The front skirt of a robot is a 3 mm plastic shell, and its right rear corner needs a foot on the chassis plate and something to stiffen it. Take the plate's 6.5 mm hole, at its top face, as the datum. The plate is 4 mm thick and an M5 screw comes up through the hole. The shell's inner face stands about 20 mm outboard at plate level and 39 mm outboard at 185 mm up. From about 115 mm up, the neighbouring side panel takes over from the skirt, flush with it. For service the skirt slides off forwards, past a 3 mm sensor lead that rises from the plate 16 mm inboard of the hole. Expect a third of a 100 N push on the skirt, some 115 mm up. It works outdoors; 50 a year.

The lead settles how far the foot may reach inwards. I stop it 10 mm inboard of the screw, which passes the lead with 4.5 mm to spare. A push of 33 N at 115 mm is 3.8 N m, and over those 10 mm it pulls on the screw with 380 N. A heat-set M5 insert, 8 mm long, should hold that, and I'd test it. Its hole is 12 mm deep to leave room for the screw's tip.

From the foot a web, 20 mm thick throughout, rises 185 mm along the wall, and its depth tapers from just over 30 mm to about 10 mm at the top. Its outer face follows the shell with 0.1 mm for adhesive. Above the seam it isn't bonded but backs the edge of the side panel. It is printed in ASA, like the skirt, and lies on its side, so that the layers run along the web and bending doesn't pull them apart.

The part in FreeCAD (millimetres):

```python
"""Nose corner rib right, where it stands in the robot: x to the right, y forward, z up from the ground.
The datum, the plate's hole at its top face, is at (356, 262, 85)."""

import FreeCAD as App
import Part
from FreeCAD import Vector

BASE = dict(
    rings=[
        [(195, 504, 65), (372, 462, 65), (381, 165, 65), (343, -112, 65), (343, -140, 65), (389, -194, 65), (379, -498, 65), (189, -564, 65)],  # under the hem
        [(210, 538, 386), (404, 490, 386), (412, 332, 384), (362, 235, 385), (362, -175, 432), (420, -318, 408), (412, -528, 440), (202, -604, 440)],  # shoulder
        [(180, 452, 448), (335, 408, 438), (364, 308, 422), (318, 245, 452), (310, -240, 540), (345, -335, 492), (335, -440, 498), (166, -490, 506)],  # ridge
        [(120, 312, 554), (222, 262, 559), (246, 202, 565), (260, 82, 577), (250, -98, 595), (226, -188, 604), (176, -258, 611), (82, -298, 615)],  # torso seam
        [(70, 192, 566), (120, 162, 569), (140, 122, 573), (144, 62, 579), (140, -48, 590), (126, -108, 596), (98, -148, 600), (50, -178, 603)],  # ledge
        [(35, 96, 585), (60, 81, 585), (70, 61, 585), (72, 31, 585), (70, -24, 585), (63, -54, 585), (49, -74, 585), (25, -89, 585)],
    ],
    ring_blends=[0, 20, 34, 10, 10, 0],
    column_blends=[220, 130, 10, 14, 14, 18, 110, 200],
)
WALL = 3  # formed shells
BOND = 0.1
FAR = 700  # beyond any panel
RIBS = {"nose corner": (356, 262)}  # screw's x, y
RIB_WIDTH, RIB_TOP = 20, 270
INSERT_D = 6
INSERT_LENGTH = 8
FLOOR_Z = 85


def spans(lines, blends, closed):
    """A chain of cage lines as straights and rounded corners: three (line, next line, share of the way) each."""
    n, out, shares = len(lines), [], []
    steps = [(k, (k + 1) % n) for k in range(n if closed else n - 1)]
    for a, b in steps:
        length = sum((p - q).Length for p, q in zip(lines[a], lines[b])) / len(lines[a])
        room = length if length > 1.15 * (blends[a] + blends[b]) else blends[a] + blends[b]
        shares.append((blends[a] / room, 1 - blends[b] / room))
    for k, ((a, b), (start, end)) in enumerate(zip(steps, shares)):
        if closed or k:
            out.append([(*steps[k - 1], shares[k - 1][1]), (a, b, 0), (a, b, start)])
        if end - start > 1e-6:
            out.append([(a, b, start), (a, b, (start + end) / 2), (a, b, end)])
    return out


def surface(cage):
    """A cage's smooth surface as rows of patches: the 4 x 4 Bezier poles of each, and those of its inward normal."""
    thirds = (0, 1 / 3, 2 / 3, 1)
    rings = [[Vector(*p) for p in ring] + [Vector(-x, y, z) for x, y, z in reversed(ring)] for ring in cage["rings"]]
    rounds = spans(list(zip(*rings)), cage["column_blends"] + cage["column_blends"][::-1], True)

    def between(points, a, b, share):
        return points[a] * (1 - share) + points[b] * share

    def point(p, t):
        return p[0] * (1 - t) ** 2 + p[1] * (2 * t * (1 - t)) + p[2] * t**2

    def slope(p, t):
        return (p[1] - p[0]) * (1 - t) + (p[2] - p[1]) * t

    def poles(p):
        return [
            p[0],
            (p[1] * 18 - p[0] * 5 - p[2] * 9 + p[3] * 2) * (1 / 6),
            (p[2] * 18 - p[3] * 5 - p[1] * 9 + p[0] * 2) * (1 / 6),
            p[3],
        ]

    def patch(up, around):
        grid = [[between({k: between(rings[k], *u) for k in v[:2]}, *v) for v in up] for u in around]
        levels = [([point(c, v) for c in grid], [slope(c, v) for c in grid]) for v in thirds]
        points = [[point(ring, u) for u in thirds] for ring, rise in levels]
        normals = [[slope(ring, u).cross(point(rise, u)).normalize() for u in thirds] for ring, rise in levels]
        return [list(zip(*map(poles, zip(*map(poles, net))))) for net in (points, normals)]

    return [[patch(up, around) for around in rounds] for up in spans(rings, cage["ring_blends"], False)]


def patches(cage, depth):
    """The surface moved inward by depth; its first and last rings stay level."""
    rows = [[[[p + n * depth for p, n in zip(*line)] for line in zip(*patch)] for patch in row] for row in surface(cage)]
    for end in (0, -1):
        level = rows[end][0][end][0].z
        for net in rows[end]:
            net[end] = [Vector(p.x, p.y, level) for p in net[end]]
    return rows


def bezier_face(net):
    face = Part.BezierSurface()
    face.increase(3, 3)
    for i, line in enumerate(net, 1):
        for j, pole in enumerate(line, 1):
            face.setPole(i, j, pole)
    return face.toShape()


def lid(rows, end):
    edges = []
    for net in rows[end]:
        curve = Part.BezierCurve()
        curve.setPoles(net[end])
        edges.append(curve.toShape())
    return Part.Face(Part.Wire(edges))


def hull(cage, depth=0):
    """The solid that a cage encloses, less depth all round."""
    rows = patches(cage, depth)
    faces = [bezier_face(net) for row in rows for net in row]
    skin = Part.makeCompound(faces + [lid(rows, 0), lid(rows, -1)])
    skin.sewShape()
    return Part.Solid(skin.Shells[0])


def blunt(block, by=1):
    """Takes the corner that points to the right off a block."""
    tip = round(max(corner.X for corner in block.Vertexes))
    return block.cut(Part.makeBox(FAR, 2 * FAR, 2 * FAR, Vector(tip - by, -FAR, -FAR)))


def rib(name):
    """Stiffens a skirt, and stands on the base plate."""
    x, y = RIBS[name]
    start = Vector(x, y, RIB_TOP)
    reach = round(Part.makeLine(start, start + Vector(FAR, 0, 0)).common(hull(BASE)).Length)
    web = [(-10, FLOOR_Z), (90, FLOOR_Z), (90, RIB_TOP), (reach - 13, RIB_TOP), (-10, FLOOR_Z + 20)]
    outline = Part.makePolygon([Vector(x + u, y - RIB_WIDTH / 2, z) for u, z in web + web[:1]])
    block = hull(BASE, WALL + BOND).common(Part.Face(outline).extrude(Vector(0, RIB_WIDTH, 0)))
    block = blunt(block)
    # Seat for a heat-set insert, with room for the screw's tip
    return block.cut(Part.makeCylinder(INSERT_D / 2, INSERT_LENGTH + 4, Vector(x, y, FLOOR_Z)))


result = rib("nose corner")
Part.show(result)
```
